This is the last piece of a robot arm, the one that grippers bolt to. Take the outer face of the last joint's torque sensor as zero.

The sensor is a steel disc, 94.88 mm across, with eight M4 threads on an 84 mm circle and a 4 mm dowel on that circle. The wrist's rim lies 18 mm behind zero, and you should stop 1 mm short of it. A lip seal for a 95 mm bore sits behind the disc. The tool face is ISO 9409-1-50-4-M6, 35 mm ahead of zero, with a 63 mm spigot, a 31.5 mm H7 recess and a 6 mm pin.

Air comes up the middle through a G1/8 rotary fitting. A rubber bush 16 mm across, in a seat 3 mm deep in the recess's floor, seals it against the gripper's 5 mm spigot. Two M8 sockets face sideways: one screws in, the other has a 22 mm square flange with four M3 screws at 16 mm. Loads are 105 N m of twist and 200 N m of tilt. It must be sealed to IP67. 120 a year.

Every important face is round and shares one axis, so the flange is turned from 6061-T6 from both ends, then drilled. It is 110 mm across and 52 mm long. A 95 mm bore takes sensor and seal, and leaves a 7.5 mm wall.

The end plate is 17 mm thick, so the M6 threads can be 11 mm deep and still end blind, which keeps water out. There are seven threads and the pin hole on the 50 mm circle.

Eight M4 screws reach the sensor through the wall. At 4 kN each and a friction of 0.15 they hold 8 × 4,000 × 0.15 × 0.042 = 200 N m, against 105. Their heads lie in counterbores outside the spigot. These holes go right through, so a bonded sealing washer, 7.2 mm across and 1 mm thick, lies under each head to keep water out. The sockets stand at 45° and 90°, midway between these screws, where the wall is 17.5 mm thick. The flanged one gets a milled flat.

The model, in build123d:

```python
"""Tool flange. Z points toward the tool; the brief's zero, the sensor's outer face, lies at z = 30."""

import math
from collections import namedtuple
from dataclasses import dataclass
from build123d import *

PITCH = {3: 0.5, 4: 0.7, 5: 0.8, 6: 1, 8: 1.25, 10: 1.5, 12: 1.75, 16: 2}
CLEAR = {3: 3.4, 4: 4.5, 5: 5.5, 6: 6.6, 8: 9, 10: 11, 12: 13.5, 16: 17.5}
COUNTERBORE = {4: 8, 5: 10, 6: 11, 8: 14.5, 12: 26}
LEAD_IN = 0.5
SHOULDER_HEIGHT, UPPER_ARM, FOREARM, WRIST_OFFSET, FLANGE_REACH = 370, 950, 750, 185, 180
LINK_GAP = 1
FLANGE_BODY_D, FLANGE_DISC_D, FLANGE_SPIGOT_D, FLANGE_RECESS_D, FLANGE_PCD, FLANGE_PIN_D = 110, 102, 63, 31.5, 50, 6
FLANGE_STEP, FLANGE_PLATE, FLANGE_PASSAGE_D, TOOL_SOCKET_Z, TOOL_SOCKET_ANGLES = 6, 17, 8.8, 41, (45, 90)
TOOL_SOCKET_THREAD = (8, 1)
FLANGED_SOCKET_HOLE = 8.2
SOCKET_PLATE, SOCKET_PLATE_T, SOCKET_PLATE_PITCH, SOCKET_PLATE_THREAD = 22, 2, 16, 5
FLANGE_THREAD, PASSAGE_SEAL = 11, (16, 3, 0.8)  # seal: diameter, depth of its seat, squeeze
G18 = (9.73, 0.907)


@dataclass(frozen=True)
class Drive:
    """One size of joint drive. Z is its axis, toward the output; the reducer's flange seats on z = 0."""

    size: int
    ratio: int
    flange: tuple  # diameter, thickness, bolt circle, screws, thread, screw length
    body: int  # reducer body
    depth: int  # of the body behind the seat
    output: tuple  # diameter, height, bolt circle, screws, thread, screw length
    coupling: tuple  # input diameter, bolt circle, thread, screw length
    motor: tuple  # diameter, stack, stator bore, rotor bore, end winding
    case_screw: tuple  # thread, length
    bearing: tuple  # bore, outside
    bore: int  # of the hollow shaft
    guide: tuple  # cable guide: outside, wall, press seat
    tail_bearing: tuple  # on the cable guide: bore, outside, width
    bridge_post: tuple  # x, y of the tail bridge's posts opposite the socket
    brake: tuple  # diameter, length, screw length, N m
    ring: int  # encoder rings
    socket: tuple  # motor socket: width, height, pitch, amps
    sensor: tuple  # thickness, hub, inside of the rim, bolt circle, screws, thread, screw length
    spoke: tuple  # length, width of its pockets, cheek, web, corner radius
    torque: tuple  # N m: motor, joint rated, joint peak
    grams: tuple  # reducer, motor, brake

    mouth = property(lambda d: d.flange[0] + 2)
    front = property(lambda d: -(d.depth + 4 + d.motor[4]))
    back = property(lambda d: d.front - d.motor[1])
    wall = property(lambda d: d.back - d.motor[4] - 2)
    rear = property(lambda d: d.wall - REAR_WALL)
    brake_end = property(lambda d: d.rear - d.brake[1])
    standoffs = property(lambda d: STANDOFFS[d.ring])
    tracks = property(lambda d: [d.brake_end - standoff + RING_GAP for standoff in d.standoffs])
    bridge = property(lambda d: (d.brake_end - BRIDGE_STANDOFF[d.ring] - BRIDGE_T, d.brake_end - BRIDGE_STANDOFF[d.ring]))
    tail_shoulder = property(lambda d: d.bridge[1] + TAIL_BEARING_PROUD)
    tail_seat = property(lambda d: d.tail_bearing[0] + 0.01)
    end = property(lambda d: d.tracks[1])
    top = property(lambda d: d.output[1] + d.sensor[0])
    pilot = property(lambda d: d.bore + 12)
    guide_bore = property(lambda d: d.guide[0] - 2 * d.guide[1])
    web = property(lambda d: (d.output[1] - REGISTER - 0.5 - GUIDE_WEB, d.output[1] - REGISTER - 0.5))
    sensor_bore = property(lambda d: max(d.bore, 22))
    socket_y = property(lambda d: -max(d.ring / 2 + 7, d.brake[0] / 2 - 6))
    lead_hole = property(lambda d: (0, -(d.motor[0] + d.brake[0]) / 4 - 0.5))
    disc = property(lambda d: d.brake_circle / 2 - 3)
    board_edge = property(lambda d: RING_TRACK[d.ring] / 2 - TRACK_X)
    journal = property(lambda d: d.bearing[0] - 0.03)
    hub_seat = property(lambda d: d.bearing[0] - 1)
    flats = property(lambda d: d.bore + round(0.6 * (d.hub_seat - d.bore)))
    ring_seats = property(lambda d: (d.hub_seat, d.tail_seat + 0.02))
    tail = property(lambda d: d.tracks[0] + RING_LIP + 0.5)
    guide_tail = property(lambda d: d.end + 1)
    liner = property(lambda d: math.floor(2 * d.guide_bore) / 2)
    liner_ends = property(lambda d: (d.guide_tail + FLARE_SETBACK, d.web[1] - FLARE_SETBACK))
    spoke_tip = property(lambda d: d.sensor[1] / 2 + d.spoke[0])
    gauge_r = property(lambda d: (d.sensor[1] + d.spoke[0]) / 2)
    pocket_depth = property(lambda d: (d.sensor[0] - HUB_PROUD - d.spoke[3]) / 2)
    key_z = property(lambda d: (d.front + d.back) / 2)
    earth_thread = property(lambda d: min(d.case_screw[0], 4))
    o_ring = property(lambda d: (d.body - 3, 2))
    gear = property(lambda d: 1.25 * d.size)
    spline_flange = property(lambda d: ((d.body + d.output[0]) / 4, d.flange[1] / 2))  # inner radius, thickness
    hub_thread = property(lambda d: 2 * d.output[4] + 2)
    pin = property(lambda d: (6, 16) if d.size > 32 else (4, 10))
    long_pin = property(lambda d: (6, 22) if d.size > 32 else (4, 14))  # through the spline's flange into the bearing's
    pin_hole = property(lambda d: (d.pin[0] + PIN_PLAY, d.pin[1] / 2 + 0.5))
    tie_post = property(lambda d: (0, d.sensor_bore / 2 + 5))
    thin_hub = property(lambda d: d.sensor[0] < 16)
    hub_threads = property(lambda d: circle_of(2 * d.tie_post[1], 2, 90))
    flange_pin = property(lambda d: (d.flange[2] / 2, 0))
    hub_pin = property(lambda d: circle_of(*d.output[2:4], 180 / d.output[3])[0])
    rim_pin = property(lambda d: (d.sensor[3] / 2, 0))
    flange_holes = property(lambda d: circle_of(*d.flange[2:4], 15))
    hub_holes = property(lambda d: circle_of(*d.output[2:4]))
    rim_holes = property(lambda d: circle_of(*d.sensor[3:5], 180 / d.sensor[4]))
    shaft_holes = property(lambda d: circle_of(d.coupling[1], 4))
    case_circle = property(lambda d: (d.body + d.motor[0]) / 2)
    case_holes = property(lambda d: circle_of(d.case_circle, 4, 45))
    earth_holes = property(lambda d: [circle_of(d.case_circle, 1, angle)[0] for angle in EARTH_ANGLES])
    brake_circle = property(lambda d: min(d.brake[0] - 8, d.motor[0] - 11))
    brake_holes = property(lambda d: circle_of(d.brake_circle, 4, 45))
    board_holes = property(lambda d: [[(side * (d.board_edge + x), y) for x, y in ENCODER_HOLES] for side in (1, -1)])
    socket_holes = property(lambda d: [(x, d.socket_y) for x, _ in socket_ears(d.socket)])
    far_holes = property(lambda d: [(side * d.bridge_post[0], d.bridge_post[1]) for side in (-1, 1)])
    bridge_holes = property(lambda d: d.socket_holes + d.far_holes)


LARGE_SOCKET, SMALL_SOCKET = (25, 14, 5.7, 23), (19, 11, 4.2, 9)
DRIVES = {d.size: d for d in (
    Drive(58, 160, flange=(212, 16, 197, 12, 8, 30), body=180, depth=50, output=(152, 36, 108, 12, 10, 35), coupling=(80, 68, 5, 50),
          motor=(150, 35, 116, 98, 8), case_screw=(5, 80), bearing=(50, 65), bore=42, brake=(116, 26, 35, 12), ring=64, socket=LARGE_SOCKET,
          guide=(38.1, 2.4, 37.5), tail_bearing=(35, 44, 5), bridge_post=(25, 27),
          sensor=(22, 132, 174, 194, 12, 8, 30), spoke=(19, 12, 2.6, 1.4, 3.5), torque=(12.5, 1500, 2390), grams=(14600, 3100, 1900)),
    Drive(40, 120, flange=(160, 14, 148, 12, 6, 25), body=134, depth=40, output=(114, 30, 86, 8, 8, 30), coupling=(64, 54, 4, 40),
          motor=(115, 30, 87, 72, 7), case_screw=(4, 70), bearing=(40, 52), bore=34, brake=(100, 22, 30, 5), ring=64, socket=SMALL_SOCKET,
          guide=(31.75, 1.7, 31.2), tail_bearing=(30, 37, 4), bridge_post=(13, 44),
          sensor=(18, 101, 130, 146, 12, 6, 20), spoke=(13, 8, 1.4, 1.1, 2.6), torque=(5.1, 470, 800), grams=(5600, 1500, 1100)),
    Drive(32, 100, flange=(134, 11, 124, 12, 5, 20), body=110, depth=32, output=(94, 25, 72, 8, 6, 25), coupling=(52, 44, 4, 25),
          motor=(85, 13, 63, 51, 6), case_screw=(4, 50), bearing=(35, 47), bore=28, brake=(88, 18, 25, 1.5), ring=64, socket=SMALL_SOCKET,
          guide=(26.9, 2, 26.3), tail_bearing=(25, 32, 4), bridge_post=(13, 39),
          sensor=(14, 83, 108, 122, 8, 5, 16), spoke=(11, 6, 1.3, 0.5, 2.2), torque=(1.4, 112, 330), grams=(3200, 420, 550)),
    Drive(25, 100, flange=(103, 9, 95, 12, 4, 16), body=84, depth=28, output=(72, 21, 58, 8, 5, 20), coupling=(40, 33, 3, 25),
          motor=(70, 18, 51, 40, 5), case_screw=(3, 50), bearing=(25, 37), bore=20, brake=(70, 16, 25, 1.5), ring=34, socket=SMALL_SOCKET,
          guide=(19.05, 1.7, 18.5), tail_bearing=(17, 23, 4), bridge_post=(13, 29),
          sensor=(12, 67, 83, 94, 8, 4, 14), spoke=(8, 5.5, 1, 0.5, 1.8), torque=(1.25, 87, 200), grams=(1500, 340, 380)),
    Drive(20, 100, flange=(93, 8, 85, 8, 4, 16), body=74, depth=25, output=(64, 20, 54, 8, 4, 16), coupling=(39, 32.5, 3, 20),
          motor=(60, 10, 46, 38, 5), case_screw=(3, 50), bearing=(25, 37), bore=20, brake=(60, 15, 25, 0.6), ring=34, socket=SMALL_SOCKET,
          guide=(19.05, 1.7, 18.5), tail_bearing=(17, 23, 4), bridge_post=(13, 24),
          sensor=(10, 61, 75, 84, 8, 4, 30), spoke=(7, 5, 0.8, 0.5, 1.8), torque=(0.5, 40, 105), grams=(980, 170, 250)))}
REAR_WALL = 10
REGISTER = 2.5
GUIDE_WEB = 10
PIN_PLAY = 0.2
HUB_PROUD = 1
EARTH_ANGLES = (240, 290)
STANDOFFS = {64: (10, 22), 34: (10, 28)}
RING_GAP = 1.3
RING_LIP = 1.6
BRIDGE_STANDOFF = {64: 10, 34: 15}
BRIDGE_T = 3.42
TAIL_BEARING_PROUD = 0.5
FLARE_SETBACK = 0.4
RING_TRACK, TRACK_X = {64: 61.1, 34: 30.6}, 5.3  # the master track: its diameter at 1.5 mm a pole, and its place on the board
ENCODER_HOLES = [(13, -14), (13, 14)]


def seat_plane(x, y, way):
    return Plane((x, y, 0), x_dir=(0, 0, 1), z_dir=way)


Joint = namedtuple("Joint", "drive carrier follower seat seen sink spigot skin zero reach speed")
JOINTS = {
    "J1": Joint(DRIVES[58], "shoulder", "base", seat_plane(-208, 0, (-1, 0, 0)), Plane((0, 0, SHOULDER_HEIGHT - 208), (-1, 0, 0), (0, 0, -1)), 26, (222, -15), (238, 226), 0, 180, 80),
    "J2": Joint(DRIVES[58], "shoulder", "upper arm", seat_plane(0, 177, (0, 1, 0)), seat_plane(0, 177, (0, 1, 0)), -13, (212, -13), (234, 236), 0, 180, 80),
    "J3": Joint(DRIVES[40], "upper arm", "elbow", seat_plane(UPPER_ARM, 133, (0, -1, 0)), seat_plane(0, 133, (0, -1, 0)), 20, None, (186, 186), 90, 270, 120),
    "J4": Joint(DRIVES[32], "forearm", "elbow", seat_plane(151, 0, (-1, 0, 0)), seat_plane(151, 0, (-1, 0, 0)), 16, (152, -32), (160, 170), 0, 190, 180),
    "J5": Joint(DRIVES[25], "forearm", "wrist", seat_plane(FOREARM, 102, (0, 1, 0)), seat_plane(0, 102, (0, 1, 0)), 13, None, (122, 122), 0, 180, 180),
    "J6": Joint(DRIVES[20], "wrist", "flange", seat_plane(115, WRIST_OFFSET, (1, 0, 0)), Plane.XY, 12, (105, -9), (112, 110), 0, 225, 180)}
FLANGE_FACE = FLANGE_REACH - JOINTS["J6"].seat.origin.X
PIN_DEPTH = 9


def circle_of(d, count, start=0):
    return [(d / 2 * math.cos(a), d / 2 * math.sin(a)) for k in range(count) for a in [math.radians(start + 360 * k / count)]]


def corners_of(w, h):
    return [(sx * w / 2, sy * h / 2) for sx, sy in ((-1, -1), (1, -1), (1, 1), (-1, 1))]


def chamfered(points):
    """An outline of (r, z) points; a third number breaks that corner."""
    out = []
    for before, (r, z, *size), after in zip(points[-1:] + points, points, points[1:] + points[:1]):
        out += [(r + (p[0] - r) * f, z + (p[1] - z) * f) for p in (before, after) for f in [size[0] / math.dist(p[:2], (r, z))]] if size else [(r, z)]
    return out


def half_section(points):
    return Face(Wire.make_polygon([(r, 0, z) for r, z in chamfered(points)]))


def rod(d, z0, z1, at=(0, 0)):
    return Solid.make_cylinder(d / 2, abs(z1 - z0), Plane((*at, min(z0, z1))))


def drilled(d, z0, z1, at):
    """A blind hole from z0 to z1, with the drill's point."""
    return Pos(*at) * Solid.revolve(half_section([(0, z0), (d / 2, z0), (d / 2, z1), (0, z1 + math.copysign(0.3 * d, z1 - z0))]), 360, Axis.Z)


def block(w, h, z0, z1, at=(0, 0), r=0):
    face = Face.make_rect(w, h, Plane((*at, z0)))
    return Solid.extrude(face.fillet_2d(r, face.vertices()) if r else face, (0, 0, z1 - z0))


def cut(*tools):
    add(list(tools), mode=Mode.SUBTRACT)


def holes(points, d, z0, z1, plane=Plane.XY):
    return [plane.location * rod(d, z0, z1, p) for p in points]


def blind_threads(points, m, depth, plane):
    """Tapped holes down from the plane, each with the tap drill's run-out."""
    core, end = (m - PITCH[m]) / 2, depth + 2 * PITCH[m]
    tool = Solid.revolve(half_section([(0, 1), (m / 2, 1), (m / 2, -depth), (core, -depth), (core, -end), (0, -end - 0.6 * core)]), 360, Axis.Z)
    return [plane.location * Pos(*p) * tool for p in points]


def tool_flange_profile():
    j, face = JOINTS["J6"], FLANGE_FACE
    d, rim, disc, body = j.drive, j.sink + LINK_GAP, face - FLANGE_STEP, face - 2 * FLANGE_STEP
    return [(d.mouth / 2, rim, LEAD_IN), (FLANGE_BODY_D / 2, rim, 0.5), (FLANGE_BODY_D / 2, body, 2), (FLANGE_DISC_D / 2, body), (FLANGE_DISC_D / 2, disc, 1.5),
            (FLANGE_SPIGOT_D / 2, disc), (FLANGE_SPIGOT_D / 2, face, LEAD_IN), (FLANGE_RECESS_D / 2, face, LEAD_IN), (FLANGE_RECESS_D / 2, disc),
            (FLANGE_PASSAGE_D / 2, disc), (FLANGE_PASSAGE_D / 2, face - FLANGE_PLATE), (d.sensor[2] / 2, face - FLANGE_PLATE), (d.sensor[2] / 2, d.top), (d.mouth / 2, d.top)]


def tool_socket_plane(angle):
    way = Vector(1, 0, 0).rotate(Axis.Z, angle)
    return Plane(way * FLANGE_BODY_D / 2 + Vector(0, 0, TOOL_SOCKET_Z), (0, 0, 1), way)


PIN_HOLE, *FLANGE_THREADS = circle_of(FLANGE_PCD, 8)
SOCKET_FLAT, SOCKET_PLATE_SCREWS = tool_socket_plane(TOOL_SOCKET_ANGLES[1]).offset(-SOCKET_PLATE_T), corners_of(SOCKET_PLATE_PITCH, SOCKET_PLATE_PITCH)
SOCKET_FLAT_END = TOOL_SOCKET_Z - SOCKET_PLATE / 2 - 1


def socket_ears(size):
    return [(side * (size[0] / 2 + 3.5), 0) for side in (-1, 1)]


d = JOINTS["J6"].drive
with BuildPart() as flange:
    revolve(half_section(tool_flange_profile()))
    cut(*blind_threads(FLANGE_THREADS, 6, FLANGE_THREAD, Plane.XY.offset(FLANGE_FACE)), drilled(FLANGE_PIN_D, FLANGE_FACE, FLANGE_FACE - PIN_DEPTH - 1, PIN_HOLE))
    cut(rod(PASSAGE_SEAL[0], FLANGE_FACE - FLANGE_STEP - PASSAGE_SEAL[1], FLANGE_FACE), rod(G18[0], d.top, FLANGE_FACE))
    cut(*holes(d.rim_holes, CLEAR[4], d.top, FLANGE_FACE), drilled(d.pin_hole[0], d.top, d.top + d.pin_hole[1], d.rim_pin))
    cut(*holes(d.rim_holes, COUNTERBORE[4], FLANGE_FACE - 2 * FLANGE_STEP, FLANGE_FACE))
    cut(*[tool_socket_plane(a).location * rod(hole, 1, -20) for a, hole in zip(TOOL_SOCKET_ANGLES, (TOOL_SOCKET_THREAD[0], FLANGED_SOCKET_HOLE))])
    cut(SOCKET_FLAT.location * block(40, 40, 0, 5, (SOCKET_FLAT_END - TOOL_SOCKET_Z + 20, 0)), *blind_threads(SOCKET_PLATE_SCREWS, 3, SOCKET_PLATE_THREAD, SOCKET_FLAT))

result = flange.part
```
